We need 500 cylinder bodies a year for a pneumatic gripper that works at up to 8 bar. From the bore's axis and the lower end, a 16 mm piston moves 5.9 mm between a plug below (full width to 8.5 mm, then an 8 mm nose) and a gland that fills the top 10 mm; the end faces are 55 mm apart. The piston goes in from above, and its O-ring springs out to 16.6 mm where it is free. Behind, at y 11.5, a slide holds the body by 2.5 mm dowels at x −12, z 15 and x 12, z 41, and by M3 screws at x ±10.5, z 48.5 that enter 6 mm. On top sits a head, with dowels at x ±9.5, y −8.2 and M3 screws at x ±15.5, y ±8.65. A plate closes the bottom, with M3 screws at x ±8.8, y ±7.4 that enter 8.5 mm. Plug and gland each have a flange, 17.7 mm across and 1.5 mm thick, that lies flush in the end face. Air comes in front through M5 fittings, and a 4 mm round switch reads the piston.

A constant section with long switch slots suits an extrusion, so the body is 6063-T6, 42 x 23 mm, sawn to 55 mm. An 11 mm wide channel in each side brings the slot close to the piston, with 2.2 mm of wall left to the bore. The corners beside the channels keep enough metal for the head's screws.

The M5 ports are at 10.6 and 42.6 mm, where they open beside the plug's nose and just below the gland. The piston's O-ring must pass the upper port at assembly, and a sharp edge there would cut it. I widen the bore to 16.8 mm at that height, with a 30° ramp below, so the ring passes clear and is then squeezed in gently. The wall beside the slot is 1.8 mm there, and 8 bar gives 0.8 × 8.4/1.8 = 3.7 MPa.

The bore is honed, hard anodised and polished to H8. Dowel holes of 2.48 mm hold their pins tight.

The model, in build123d:

```python
"""Gripper body."""

import math
from build123d import *

PLATE_T = 4  # end plate, housing cover and head cap
BODY_H = 55
GASKET_T = 1
HEAD_H = 23
BODY_X, BODY_Y = 21, 11.5  # half sizes of the gripper body
REAR_Y = 38
EDGE = 0.5
SIDE_CHANNEL_W, SIDE_CHANNEL_X = 11, 14.3
DIE_R = 0.4
SLOT_D, SLOT_MOUTH, SLOT_SINK = 4.2, 3.1, 2  # C-slot for 4 mm round cylinder switches
M3 = 3
M5 = 5
M3_CORE = 2.5
PAN_SINK = 2.5
SHORT_SCREW = 10
CROSS_SCREW = 25
LONG_SCREW = 35
THREAD_SPARE, DRILL_SPARE = 1, 1.2  # thread past a screw's tip, and hole past the thread
PLATE_THREAD = SHORT_SCREW - (PLATE_T - PAN_SINK) + THREAD_SPARE
HEAD_THREAD = LONG_SCREW - PLATE_T - HEAD_H - GASKET_T + THREAD_SPARE
CROSS_SINK = 7.5
CROSS_THREAD = CROSS_SCREW - (REAR_Y - BODY_Y - CROSS_SINK) + THREAD_SPARE
DOWEL_SEAT = 4.5
DOWEL_PRESS = 2.48


def pair(x, y):
    return [(-x, y), (x, y)]


HEAD_SCREWS = pair(15.5, -8.65) + pair(15.5, 8.65)  # the rear pair stands behind the jaws
CAP_DOWELS = pair(9.5, -8.2)
BODY_DOWELS = CAP_DOWELS
BODY_SCREWS = pair(8.8, -7.4) + pair(8.8, 7.4)
CROSS_SCREWS = pair(10.5, 48.5)  # x, and height on body and housing
CROSS_DOWELS = [(-12, 15), (12, 41)]  # likewise; they set the gripper on the slide
BORE = 16
FLANGE_SEAT_D, FLANGE_SEAT_H, LEAD_IN = 18, 1.6, 0.3
GRIP_PORTS = (10.6, 42.6)
PORT_RELIEF_D, PORT_RELIEF_H = 16.8, 5.5  # the piston's seal passes the upper port here at assembly
PORT_RELIEF_Z = GRIP_PORTS[1] - PORT_RELIEF_H / 2


def outline(corners):
    """A sketch through (x, y) or (x, y, radius) corners."""
    with BuildSketch(mode=Mode.PRIVATE) as sketch:
        Polygon(*[c[:2] for c in corners], align=None)
        for x, y, radius in (c for c in corners if len(c) == 3):
            fillet(sketch.vertices().sort_by_distance((x, y, 0))[0], radius)
    return sketch.sketch


def both_sides(half):
    """The whole outline, anticlockwise, from its half at +x."""
    return half + [(-c[0], *c[1:]) for c in reversed(half)]


def section(points):
    """Half the section of a round piece about z, through (diameter, z) or (diameter, z, radius) points."""
    return Plane.XZ * outline([(d / 2, *rest) for d, *rest in points])


def blind_holes(plane, places, d, thread, core):
    """Tapped holes, d across to the thread's depth and drilled on at the core size, into a plane."""
    point = core / 2 * math.tan(math.radians(20))
    deep = thread + DRILL_SPARE
    with BuildPart(mode=Mode.PRIVATE) as hole:
        revolve(section([(0, 0), (0, -deep - point), (core, -deep), (core, -thread), (d, -thread), (d, 0)]), Axis.Z)
    return [plane * Pos(*place) * hole.part for place in places]


def front_at(y):
    """The plane of a face that looks toward -y; its coordinates are x and z."""
    return Plane((0, y, 0), x_dir=(1, 0, 0), z_dir=(0, -1, 0))


def rear_at(y):
    """The plane of a face that looks toward +y; its coordinates are -x and z."""
    return Plane((0, y, 0), x_dir=(-1, 0, 0), z_dir=(0, 1, 0))


def from_behind(places):
    return [(-x, z) for x, z in places]


UNDERSIDE = Plane((0, 0, 0), x_dir=(-1, 0, 0), z_dir=(0, 0, -1))  # its coordinates are -x and y
NOSE = [(BODY_X - EDGE, -BODY_Y), (BODY_X, EDGE - BODY_Y)]
TAIL = [(BODY_X, BODY_Y - EDGE), (BODY_X - EDGE, BODY_Y)]


def switch_slot():
    """A C-slot that opens toward +y, in a face through the origin."""
    with BuildSketch(mode=Mode.PRIVATE) as slot:
        with Locations((0, -SLOT_SINK)):
            Circle(SLOT_D / 2)
        Rectangle(SLOT_MOUTH, 2 * SLOT_SINK)
    return slot.sketch


def body_profile():
    half = SIDE_CHANNEL_W / 2
    channel = [(BODY_X, -half, DIE_R), (SIDE_CHANNEL_X, -half, DIE_R), (SIDE_CHANNEL_X, half, DIE_R), (BODY_X, half, DIE_R)]
    with BuildSketch(mode=Mode.PRIVATE) as profile:
        add(outline(both_sides(NOSE + channel + TAIL)))
        with Locations(*[Location((side * SIDE_CHANNEL_X, 0), -90 * side) for side in (-1, 1)]):
            add(switch_slot(), mode=Mode.SUBTRACT)
    return profile.sketch


def ramp(step):
    """The length of a 30 degree lead-in for a seal."""
    return step / math.tan(math.radians(30))


def cylinder_bore(length):
    """The honed bore, with a seat for a flange and a lead-in for the seals at each end."""
    end = [(FLANGE_SEAT_D, 0), (FLANGE_SEAT_D, FLANGE_SEAT_H), (BORE + 2 * LEAD_IN, FLANGE_SEAT_H), (BORE, FLANGE_SEAT_H + ramp(LEAD_IN))]
    with BuildPart(mode=Mode.PRIVATE) as bore:
        revolve(section([(0, 0), *end, *[(d, length - z) for d, z in reversed(end)], (0, length)]), Axis.Z)
    return bore.part


top = Plane.XY.offset(BODY_H)
with BuildPart() as body:
    extrude(body_profile(), BODY_H)
    add(cylinder_bore(BODY_H), mode=Mode.SUBTRACT)
    foot, roof = PORT_RELIEF_Z - ramp((PORT_RELIEF_D - BORE) / 2), PORT_RELIEF_Z + PORT_RELIEF_H
    revolve(section([(0, foot), (BORE, foot), (PORT_RELIEF_D, PORT_RELIEF_Z), (PORT_RELIEF_D, roof), (0, roof)]), Axis.Z, mode=Mode.SUBTRACT)
    add(blind_holes(UNDERSIDE, BODY_SCREWS, M3, PLATE_THREAD, M3_CORE), mode=Mode.SUBTRACT)
    add(blind_holes(top, HEAD_SCREWS, M3, HEAD_THREAD, M3_CORE), mode=Mode.SUBTRACT)
    add(blind_holes(rear_at(BODY_Y), CROSS_SCREWS, M3, CROSS_THREAD, M3_CORE), mode=Mode.SUBTRACT)
    for face, places in ((top, BODY_DOWELS), (rear_at(BODY_Y), from_behind(CROSS_DOWELS))):
        with Locations(face):
            with Locations(*places):
                Hole(DOWEL_PRESS / 2, DOWEL_SEAT)
    with Locations(front_at(-BODY_Y)):
        with Locations(*[(0, z) for z in GRIP_PORTS]):
            Hole(M5 / 2, BODY_Y)

result = body.part
```
